In an indoor robot's drive, a 17 g motor sits in the open neck of a gear housing, and this part must keep it pushed fully home through knocks and tugs on its leads, yet come off by hand for service. Measured forward from the motor's flat back face, the housing offers a hook on each of its two opposite faces, 17.4 mm apart: 3.8 mm wide, with its holding face at 20.4 mm and its barb 1.35 mm above the surface. The hook runs 3 mm back from its holding face, and the barb reaches 0.7 mm forward of it. The motor is 15 mm thick between its flats, its back carries a 10 mm boss with flats 8 apart, and leads are soldered on one flat 6 mm either side of the middle; 40,000 are needed a year.

Something that must pull, stretch over a barb and come off again wants an elastomer. TPU, injection-moulded as a U, does it in one piece without a screw.

The inside of the U is 19.9 mm from back to window edge, against 20.4 on the housing. Fitted, it is stretched by 0.5 mm, or 2.5 %, and so keeps pressing the motor home. At 1.2 mm thick it slips under the barbs with 0.15 mm to spare.

The legs are 8 mm wide, which leaves the solder points 6 mm off the middle uncovered. They widen to 10 mm pads round the windows, because a window 4.4 mm wide would leave only 1.8 mm a side in the plain leg. A ring with a 10.2 x 8.2 mm opening fits over the motor's back boss, so the strap cannot slide sideways. A slide on each side of the tool forms a pad with its window.

The part in CadQuery (millimetres):

```python
"""Strap, unstretched. x runs forward along the motor's axis; the motor's flat back face is at x = -50.7, the inside of the strap's back at x = -50.2."""

import cadquery as cq

CASE_H = 22.5
BACK_X = -25.7
BASE_DEPTH = 8.7
HOOK_X = -30.3
HOOK_W = 3.8
CAN_L = 20
CAP_L = 5
CAP_BOSS_D = 10
CAP_BOSS_FLAT = 4
MOTOR_BACK = -CAN_L - CAP_L
STRAP_T, STRAP_W, STRAP_PAD_W, STRAP_RING = 1.2, 8, 10, 14.5
STRAP_TIP_X, STRAP_PAD_X, WINDOW_L, STRAP_STRETCH = -28, -39, 5.8, 0.5
STRAP_BACK = BACK_X + MOTOR_BACK + STRAP_STRETCH
RUN_PLAY = 0.2


def flatted(diameter, flats):
    """A circle with two flats, at its top and bottom."""
    return cq.Sketch().circle(diameter / 2).rect(diameter + 1, flats, mode="i")


def strap_line(grow):
    """The U of the strap, seen from the side; grow = 0 is the inner face, which lies on the motor's back and the housing's sides."""
    back, side = STRAP_BACK - grow, BASE_DEPTH + grow
    points = [
        (back, 0.4 - side),
        (STRAP_PAD_X, -side),
        (0, -side),
        (0, side),
        (STRAP_PAD_X, side),
        (back, side - 0.4),
        (back, 0.4 - side),
    ]
    return cq.Sketch().polygon(points).vertices("<X").fillet(2 + grow).reset()


plan_l = STRAP_TIP_X - STRAP_BACK + STRAP_T
plan = (
    cq.Sketch()
    .push([((STRAP_TIP_X + STRAP_PAD_X) / 2, 0)])
    .rect(STRAP_TIP_X - STRAP_PAD_X, STRAP_PAD_W)
    .reset()
    .vertices(">X")
    .fillet(2.5)
    .reset()
    .push([(STRAP_TIP_X - plan_l / 2, 0)])
    .rect(plan_l, STRAP_W)
    .reset()
    .push([(HOOK_X - WINDOW_L / 2, 0)])
    .rect(WINDOW_L, HOOK_W + 0.6, mode="s")
    .reset()
    .clean()
)

inside = cq.Workplane("XZ").placeSketch(strap_line(0)).extrude(STRAP_PAD_W, both=True)
strap = (
    cq.Workplane("XZ")
    .placeSketch(strap_line(STRAP_T))
    .extrude(STRAP_PAD_W, both=True)
    .cut(inside)
    .intersect(cq.Workplane("XY").placeSketch(plan).extrude(CASE_H, both=True))
)

# Ring round the motor's back boss
ring = (
    cq.Workplane("YZ", origin=(STRAP_BACK, 0, 0))
    .placeSketch(flatted(STRAP_RING, STRAP_RING - 2))
    .extrude(-STRAP_T)
)
boss = (
    cq.Workplane("YZ", origin=(STRAP_BACK + 1, 0, 0))
    .placeSketch(flatted(CAP_BOSS_D + RUN_PLAY, 2 * CAP_BOSS_FLAT + RUN_PLAY))
    .extrude(-STRAP_T - 2)
)

result = strap.union(ring).cut(boss)
```
